A servo motor slews a robot arm through this pinion, which turns at up to 4,500 rpm in oil and passes 33 N m at peak, in both directions. From the motor's flange face, the 22 mm shaft has its shoulder at 6 mm and its end at 50 mm, with a 6 mm key and an M8 thread in the end; the mating wheel has 96 teeth of module 2, lies between 59 and 73 mm, and its axis is 120 mm away. Plan for 1,500 a year.

A 120 mm centre distance and a 96-tooth wheel of module 2 leave 24 teeth for the pinion. The tooth force is 33 / 0.024 = 1,375 N, which bends a tooth at about 145 MPa over the wheel's 14 mm. Case-hardened 16MnCr5 carries that and resists wear.

The wheel lies beyond the shaft's end, so the pinion is a long sleeve: a 40 mm hub on the shaft, with the teeth overhanging from 57 to 75 mm. They are 2 mm wider than the wheel on each side, so small errors in height don't matter.

The hub is thinner than the 43 mm root circle, which lets the hob run out. Inside the teeth, a 30 mm recess takes a washer and screw. They bear 1 mm beyond the shaft's end and so clamp the pinion against the shoulder. The bore is broached for the key, and ground after hardening.

CAD program (CadQuery, mm):

```python
"""Axis 1 pinion."""

import math
import cadquery as cq

LEAD_IN = 0.5  # chamfer of seats and turned edges
MODULE, TEETH, BACKLASH = 2, 24, 0.08
MOTOR_SHAFT, MOTOR_REACH = 22, 50
MOTOR_KEY = 6
MOTOR_KEY_ROOM = 2.8
MOTOR_1_Z = 335
WHEEL_1_Z = 262
WHEEL_1_W = 14

PRESSURE = math.radians(20)
PITCH_RADIUS = MODULE * TEETH / 2
TIP_RADIUS = PITCH_RADIUS + MODULE
BASE_RADIUS = PITCH_RADIUS * math.cos(PRESSURE)

MOTOR_SHOULDER, PINION_1_WASHER = 6, MOTOR_REACH + 1
PINION_1_END = MOTOR_1_Z - WHEEL_1_Z + 2
TEETH_FROM = PINION_1_END - WHEEL_1_W - 4


def polar(radius, angle):
    return radius * math.cos(math.radians(angle)), radius * math.sin(math.radians(angle))


def half_tooth(radius):
    """Half the angle of an involute tooth at a radius, in degrees."""
    thick = MODULE * math.pi / 2 - BACKLASH
    roll = math.acos(min(BASE_RADIUS / radius, 1))
    return math.degrees(thick / (MODULE * TEETH) + math.tan(PRESSURE) - PRESSURE - math.tan(roll) + roll)


def flank_points():
    """Half a tooth gap about +x: the edge of its floor, and the points of the flank's two arcs."""
    root, top = TIP_RADIUS - 2.25 * MODULE, TIP_RADIUS + 0.05
    foot = max(BASE_RADIUS, root + 0.2 * MODULE)
    radii = [foot + part * (top - foot) for part in (0, 0.1, 0.3, 0.6, 1)]
    flank = [polar(r, 180 / TEETH - half_tooth(r)) for r in radii]
    return (root, flank[0][1] - 0.15 * MODULE), flank


def tooth_gap(z0, z1):
    """One gap between two teeth, about +x, open past the tips."""
    floor, flank = flank_points()
    other = [(x, -y) for x, y in flank]
    return (
        cq.Workplane("XY", origin=(0, 0, z0))
        .moveTo(floor[0], -floor[1])
        .lineTo(*floor)
        .lineTo(*flank[0])
        .threePointArc(flank[1], flank[2])
        .threePointArc(flank[3], flank[4])
        .lineTo(TIP_RADIUS + MODULE, 0)
        .lineTo(*other[4])
        .threePointArc(other[3], other[2])
        .threePointArc(other[1], other[0])
        .close()
        .extrude(z1 - z0)
    )


hub_r = 40 / 2
bore_r, washer_r = MOTOR_SHAFT / 2, 30 / 2

# The turned blank, with its open edges chamfered
outside = [
    (hub_r - LEAD_IN, MOTOR_SHOULDER),
    (hub_r, MOTOR_SHOULDER + LEAD_IN),
    (hub_r, TEETH_FROM),
    (TIP_RADIUS - LEAD_IN, TEETH_FROM),
    (TIP_RADIUS, TEETH_FROM + LEAD_IN),
    (TIP_RADIUS, PINION_1_END - LEAD_IN),
    (TIP_RADIUS - LEAD_IN, PINION_1_END),
]
inside = [
    (bore_r + LEAD_IN, MOTOR_SHOULDER),
    (bore_r, MOTOR_SHOULDER + LEAD_IN),
    (bore_r, PINION_1_WASHER - LEAD_IN),
    (bore_r + LEAD_IN, PINION_1_WASHER),
    (washer_r, PINION_1_WASHER),
    (washer_r, PINION_1_END - LEAD_IN),
    (washer_r + LEAD_IN, PINION_1_END),
]
pinion = cq.Workplane("XZ").polyline(outside + inside[::-1]).close().revolve(360, (0, 0, 0), (0, 1, 0))

# Keyway toward +x
keyway = cq.Workplane("XY").box(bore_r + MOTOR_KEY_ROOM, MOTOR_KEY, PINION_1_END + 1, centered=(False, True, False))
pinion = pinion.cut(keyway)

# Teeth; one stands on +x
gap = tooth_gap(TEETH_FROM, PINION_1_END)
for k in range(TEETH):
    pinion = pinion.cut(gap.rotate((0, 0, 0), (0, 0, 1), 360 * (k + 0.5) / TEETH))

result = pinion
```
